A drone's folding rotor arm needs a moving hinge half that grips its 50 mm carbon tube (46 mm inside) and meets the fixed half's 58 mm face at x = 0, with x outward along the tube and z up from its axis. The fixed half's ears stand 26.2 mm apart on an 8 mm pin at x = 0, z = −35, running in bushes 10 mm outside with flanges 15 mm across and 1 mm thick; the latch lever, pivoted at x = −14, z = 40, straddles this part with a slot 12.6 mm wide and 49 mm high above the axis, pulls it shut with a 6 mm dowel at x = 29, z = 40, and locks with a 5 mm pin at x = 57, z = 38 that slides 5 mm outward to open. The rotor lifts with 360 N at x = 595, the resting arm's weight gives 22 N·m the other way, and 1,200 are made a year.

Two jobs set the shape: holding the tube against 214 N·m, and giving the latch something to pull on.

The body is a 66 mm long barrel of 7075-T6, 58 mm across. The tube sits 58 mm deep in a 50.08 mm bore, against a shoulder at x = 8. The 4 mm wall sees about 207 N·m / 8,500 mm³ = 24 MPa. A 2 mm saw slit below and two M4 screws clamp the tube, and a cross hole at x = 28 takes rivets as a second hold.

The lower rib is 24 mm wide, so with both bush flanges lying flat it fills the ears' gap but for 0.2 mm. The 4.5 mm fillet under the barrel starts 5.8 mm above the pin's axis and the flanges reach 7.5 mm, so on the plain rib each would ride up by as much as 0.3 mm, and 26.6 mm would bind in the 26.2 mm gap. An 18 mm spot face round the pin's bore on each side, flush with the rib, cuts the fillet away there and lets the flanges lie flat. A 12 mm ridge on top fits the lever's slot. Its horn has a 0.7 mm ramp that draws the faces together as the dowel comes down; on the ground the dowel holds 22 / 0.075 = 290 N. A hook behind it catches the sliding pin with 0.1 mm to spare.

The part in CadQuery (millimetres):

```python
"""Hinge sleeve. The moving half: it clamps the tube. Its ridge carries the horn for the lever's dowel and the hook for the catch pin."""

import math
import cadquery as cq

TUBE_D = 50
TUBE_START = 8
TUBE_PLAY = 0.08
BARREL_D = 58
SLEEVE_BORE = 38
SLEEVE_L = 66
PIN_Z = -35
KNUCKLE_R = 8
KNUCKLE_W = 24
SPOT_FACE_D = 18
LUG_W = 12
CUTTER_R = 4.5
LEVER_X = -14
LEVER_Z = 40
HORN_R = 40
HORN_H = 3
CATCH_X = 57
CATCH_Z = 38
CATCH_D = 5
SLEEVE_SCREWS, SLEEVE_SCREW_Z, RIVET_X = (46, 59), -35, 28
SLIT_W, SLIT_SAW_D, SLIT_X, SLIT_Z = 2, 63, 34, -53
BOTH = (1, -1)

LUG_BASE = 30


def barrel_foot(y, sign):
    """Where an upright face at y meets the barrel."""
    return y, sign * math.sqrt((BARREL_D / 2) ** 2 - y**2)


RIDGE_TOP, HORN_START, HOOK_TIP = 47, 6, CATCH_X + 2


def sleeve_gaps():
    """What is cut from the ridge, seen from the side: over the horn and round the dowel, and under the hook. The horn's ramp draws the joint shut,
    and is so low that a lever which hasn't snapped home doesn't hold the arm up."""
    horn, crest, throat, floor = LEVER_X + HORN_R, LEVER_Z + HORN_H, CATCH_X - 3.2, CATCH_Z - CATCH_D / 2 - 2
    over_horn = (
        cq.Workplane("XZ")
        .polyline([(-8, LUG_BASE), (0, LUG_BASE), (HORN_START, crest), (horn - 0.7, crest), (horn, LEVER_Z + 0.3), (horn, floor), (horn + 12, floor), (horn + 12, 56), (-8, 56)])
        .close()
        .extrude(BARREL_D, both=True)
        .edges("|Y")
        .edges(cq.selectors.BoxSelector((horn - 1, -1, floor - 1), (horn + 13, 1, floor + 1)))
        .fillet(3.2)
    )
    under_hook = (
        cq.Workplane("XZ")
        .polyline([(HOOK_TIP - 11, 56), (HOOK_TIP, CATCH_Z + 3.6), (HOOK_TIP, CATCH_Z + 2.6), (throat, CATCH_Z + 2.6), (throat, floor), (SLEEVE_L + 8, floor), (SLEEVE_L + 8, 56)])
        .close()
        .extrude(BARREL_D, both=True)
        .edges("|Y")
        .edges(cq.selectors.BoxSelector((throat - 1, -1, floor - 1), (throat + 1, 1, CATCH_Z + 3.6)))
        .fillet(3.2)
    )
    return over_horn, under_hook


# barrel with the ridge above and the knuckle's rib below
body = (
    cq.Workplane("YZ")
    .circle(BARREL_D / 2)
    .extrude(SLEEVE_L)
    .union(cq.Workplane("XY").box(SLEEVE_L, LUG_W, RIDGE_TOP, centered=(False, True, False)))
    .union(
        cq.Workplane("XY", origin=(0, 0, PIN_Z - KNUCKLE_R))
        .box(SLEEVE_L, KNUCKLE_W, KNUCKLE_R - PIN_Z, centered=(False, True, False))
    )
)
feet = [barrel_foot(k * w / 2, sign) for k in BOTH for w, sign in ((LUG_W, 1), (KNUCKLE_W, -1))]
corners = [body.edges("|X").edges(cq.selectors.NearestToPointSelector((SLEEVE_L / 2, y, z))).val() for y, z in feet]
body = body.newObject(corners).fillet(CUTTER_R)

knuckle = (
    cq.Workplane("XY", origin=(-KNUCKLE_R / 2, 0, PIN_Z))
    .box(KNUCKLE_R, KNUCKLE_W, 2 * KNUCKLE_R)
    .edges("<X and <Z")
    .fillet(KNUCKLE_R - 1)
)
body = body.union(knuckle)

for gap in sleeve_gaps():
    body = body.cut(gap)

a, b = SLEEVE_BORE / 2, (TUBE_D + TUBE_PLAY) / 2
bore = (
    cq.Workplane("XY")
    .polyline([(0, 0), (0, a + 1), (1, a), (TUBE_START, a), (TUBE_START, b), (SLEEVE_L - 1, b), (SLEEVE_L, b + 1), (SLEEVE_L, 0)])
    .close()
    .revolve(360, (0, 0, 0), (1, 0, 0))
)
slit = (
    cq.Workplane("XZ")
    .center(SLIT_X + 30, SLIT_Z)
    .slot2D(60 + SLIT_SAW_D, SLIT_SAW_D)
    .extrude(SLIT_W / 2, both=True)
)
body = body.cut(bore).cut(slit)

body = body.cut(cq.Workplane("XZ", origin=(0, 0, PIN_Z)).circle(10 / 2).extrude(30, both=True))
for side in BOTH:  # clears the fillet, so that the bush's flange lies flat on the rib
    body = body.cut(
        cq.Workplane("XZ", origin=(0, side * KNUCKLE_W / 2, PIN_Z)).circle(SPOT_FACE_D / 2).extrude(-side * 5)
    )
body = body.cut(cq.Workplane("XZ", origin=(RIVET_X, 0, 0)).circle(4.1 / 2).extrude(30, both=True))
for x in SLEEVE_SCREWS:
    screw = cq.Workplane("XZ", origin=(x, 0, SLEEVE_SCREW_Z))
    body = body.cut(screw.circle(4.5 / 2).extrude(-20)).cut(screw.circle(4 / 2).extrude(20))

result = body
```
